On each side of a performer's helmet, an upright guide rod carries a small clamp block at its lower end and slides up and down by 25 mm. Datum is the top of the lower guide plate.

- Guides: two PTFE-lined bushes, 8 mm bore, from -8.5 to +1 mm and from +48.5 to +58 mm.
- Clamp block: its flat top has an M5 thread, 7.5 mm deep. With the slide down, that top is set by hand anywhere from -84 to -112 mm.
- Between the bushes, a split block grips the rod at any height.

A knock of 30 N may hit the clamp block sideways, 6.5 mm below its top. There is room above. Sweat, no oil. Two a year.

The rod must slide dry, resist sweat and stay straight after a knock. I choose 303 bar, turned at both ends and ground to 7.95 mm, which leaves 0.05 mm of play in the bushes.

The worst knock comes with the block set lowest, 110 mm below the lower bush: 30 x 110/49 = 67 MPa, far below yield.

The plain part is 205 mm long. At the lowest setting its top still stands 35 mm above the upper bush, so the block can be set lower if a face asks for it. The surface has no flats or grooves, so the split block can grip at any height and angle.

The lower end is an M5 stud, 7 mm long. A 3.8 mm relief behind the thread lets the rod's shoulder seat flat on the block. Both ends are chamfered to enter the bushes without scraping the lining.

The part in FreeCAD (millimetres):

```python
"""Drop rod, upright as in use: z = 0 is the shoulder that seats on the clamp block's top, not the brief's datum."""

import FreeCAD as App
import Part
from FreeCAD import Vector

DROP_D, DROP_PLAY, DROP_L, STUD_D, STUD_L = 8, 0.05, 205, 5, 7
STUD_RELIEF, STUD_RELIEF_D = 1.5, 3.8


def turned(*outline):
    """A solid of revolution about z from (radius, z) corners."""
    points = [Vector(x, 0, z) for x, z in outline]
    face = Part.Face(Part.makePolygon(points + points[:1]))
    return face.revolve(Vector(0, 0, 0), Vector(0, 0, 1), 360)


r, stud, relief = (DROP_D - DROP_PLAY) / 2, STUD_D / 2, STUD_RELIEF_D / 2
result = turned((0, -STUD_L), (stud - 0.6, -STUD_L), (stud, 0.6 - STUD_L), (stud, -STUD_RELIEF), (relief, -STUD_RELIEF), (relief, 0), (r - 0.4, 0), (r, 0.4),
                (r, DROP_L - 0.5), (r - 0.5, DROP_L), (0, DROP_L))
Part.show(result)
```
